This plate closes the body of a camera drone and carries its battery. It is unscrewed for repairs. Positions in mm from the aircraft's middle, (x left,y rear).

- Battery 110 wide, 115 long, 1.35 kg, centred at (0,52); 230 N down in a hard landing. It stands on a 2 mm rubber pad taped to the plate, a ring 98 x 108 outside and 66 x 86 inside. Two 20 x 1.5 straps pass round battery and plate at y 20 and 84.
- Fuses on an 80 x 60 board below, centred at (0,50), must be reachable once the battery is off.
- Battery socket from below: body 21.6 x 11 at (0,129), M3 at (±16,129).
- Arm clamps: M3 (±30.5,±199.7), (±34.5,±166.2), 3 mm pegs (±14,±200.2); stays: M3 (±93.2,±178). Landing: 600 N up one arm.
- M3 posts (±53,52), (±53,124), (±50,-61).
- Wall tabs 12 x 2, lengthwise: x ±59, y -152, -110, -30, 52, 152.
- Receiver cover: 2.9 mm screws (0,-197), (0,-147).
- Grommets for 2 mm sheet: 12 mm (±48,-90), 8 mm (10,-150.5).
- Warm controllers below (±26,-108).
- Yearly need: 4,000.

The battery decides the middle of this plate. Along its long sides the pad presses on the plate from x ±33 to ±49, close to the walls at ±59, so the strips of plate next to the walls can carry a landing load. That frees the centre for a 62 x 82 mm hatch over the fuses, with 8 mm corner radii. About 23 mm of plate remains between the hatch and each strap slot. The slots are 22 x 3 mm and hug the battery's sides, so the straps pull straight down. The pad keeps the battery off the post screws at (±53,52), whose button heads stand 1.65 mm high.

I rout it from 2 mm phenolic laminate, the thickness the grommets fit. It needs no tool and does not conduct next to the battery socket. The socket's opening is 22 x 11.4 mm, so the plate lifts off over it once its screws are out.

The ends widen to about 206 mm for the arm stays and blend into the 128 mm body with 40 mm radii. These ends must be tested at the landing load. Wall slots have 0.3 mm of play. Three lengthwise slots let out the front controllers' heat.

CAD program (CadQuery, mm):

```python
"""Top plate."""

import math
import cadquery as cq

SPAN = 238  # from the centre to a motor, across and along
SWEEP = 15  # of the arms, away from the body's middle
ROOT_Y = SPAN * (1 - math.tan(math.radians(SWEEP)))  # where the arms' axes cross the centre plane
M3_CLEAR = 3.2
STAY_AT = 91  # along the arm, from the centre plane
PLATE_T = 2
NOSE_Y, BODY_X, BODY_Y = 205, 64, 138
WING = [(96, NOSE_Y), (104, 174), (BODY_X, BODY_Y)]
CLAMP_BOLTS = [(30.5, -25.5), (34.5, 8)]  # from where the arms' axes cross
CLAMP_PEG = (14, -26)
STAY_SCREW = 20.5
POSTS_Y = (52, 124)
WALL_X = BODY_X - 5
FRONT_TABS_Y, REAR_TABS_Y = (-152, -110), (-30, 52, 152)
POSTS = [(x, y) for x in (-53, 53) for y in POSTS_Y]
VENT, VENT_PITCH = (36, 6), 16  # cooling slots, lengthwise so that the plates keep their strength
GROMMET_D = 12
SMALL_GROMMET_D = 8
DECK_GROMMETS = [(-48, -90), (48, -90)]
HATCH = (62, 82)  # under the battery, over the power board's fuses and plugs
PACK = (110, 115, 76)
PACK_Y = 52
STRAP_T = 1.5
STRAPS_Y = (20, 84)
STRAP_SLOT = (3, 22)
INLET_AT = (0, 129)
INLET_CUT = (22, 11.4)
INLET_HOLE_X = 16
ESC_Y = -108
GNSS_Y = -172
GNSS_SCREW_Y = 25
GNSS_LEAD = (10, -150.5)
RIB_Y = -73
RIB_GAP = 20
RIB_BACK = RIB_Y + 2 * PLATE_T + RIB_GAP
RIB_MID = (RIB_Y + RIB_BACK) / 2
TAB_X = 50
TAB_W = 12
TAB_PLAY = 0.3


def oblong(w, h, r):
    return cq.Sketch().rect(w, h).vertices().fillet(r)


def mirrored(points):
    return [(sx * x, y) for x, y in points for sx in (-1, 1)]


def grid(x, y, at=(0, 0)):
    return [(at[0] + sx * x, at[1] + sy * y) for sx in (-1, 1) for sy in (-1, 1)]


ROOT_BOLTS = [(x, sy * (ROOT_Y - y)) for sy in (-1, 1) for x, y in mirrored(CLAMP_BOLTS)]
SWEEP_COS, SWEEP_SIN = math.cos(math.radians(SWEEP)), math.sin(math.radians(SWEEP))
STAY_SCREWS = grid(
    STAY_AT * SWEEP_COS + STAY_SCREW * SWEEP_SIN,
    ROOT_Y + STAY_AT * SWEEP_SIN - STAY_SCREW * SWEEP_COS,
)
CLAMP_PEGS = [(x, sy * (ROOT_Y - y)) for sy in (-1, 1) for x, y in mirrored([CLAMP_PEG])]
BLOCKS = mirrored([(TAB_X, RIB_MID)])
GNSS_SCREWS = [(0, GNSS_Y + side * GNSS_SCREW_Y) for side in (-1, 1)]
INLET_SCREWS = [(INLET_AT[0] + side * INLET_HOLE_X, INLET_AT[1]) for side in (-1, 1)]


def cut_tab_slots(plate, points):
    """Relieved at its four corners, so that a square tab goes in."""
    long, wide = TAB_W + TAB_PLAY, PLATE_T + TAB_PLAY
    ends = [(x, y + side * (long - 2) / 2) for x, y in points for side in (-1, 1)]
    return (
        plate.pushPoints(points).rect(wide, long - 2).cutThruAll()
        .pushPoints(ends).slot2D(wide + 2, 2).cutThruAll()
    )


def plate_blank():
    """The outline, with the holes for clamps, stays, posts and walls, and the lightening slots."""
    half = [(x, -y) for x, y in WING] + WING[::-1]
    plate = (
        cq.Workplane("XY")
        .polyline(half + [(-x, -y) for x, y in half]).close()
        .extrude(PLATE_T)
        .edges("|Z").filter(lambda e: abs(e.Center().x) > BODY_X + 1).fillet(8)
        .edges("|Z").filter(lambda e: abs(e.Center().x) < BODY_X + 1).fillet(40)
        .faces(">Z").workplane(origin=(0, 0, 0))
        .pushPoints(ROOT_BOLTS + CLAMP_PEGS + STAY_SCREWS + POSTS + BLOCKS)
        .hole(M3_CLEAR)
    )
    plate = cut_tab_slots(plate, mirrored([(WALL_X, y) for y in FRONT_TABS_Y + REAR_TABS_Y]))
    return plate.pushPoints(grid(61, 194)).slot2D(28, 9).cutThruAll()  # lightening over the arms


result = (
    plate_blank()
    .pushPoints(GNSS_SCREWS + INLET_SCREWS).hole(M3_CLEAR)
    .pushPoints(DECK_GROMMETS).hole(GROMMET_D)
    .pushPoints([GNSS_LEAD]).hole(SMALL_GROMMET_D)
    .pushPoints([(0, PACK_Y)]).placeSketch(oblong(*HATCH, 8)).cutThruAll()
    .pushPoints(mirrored([(PACK[0] / 2 + STRAP_T / 2, y) for y in STRAPS_Y]))
    .slot2D(STRAP_SLOT[1], STRAP_SLOT[0], 90).cutThruAll()
    .pushPoints([INLET_AT]).placeSketch(oblong(*INLET_CUT, 2)).cutThruAll()
    .pushPoints([(x, ESC_Y) for x in (-VENT_PITCH, 0, VENT_PITCH)])
    .slot2D(*VENT, 90).cutThruAll()
)
```
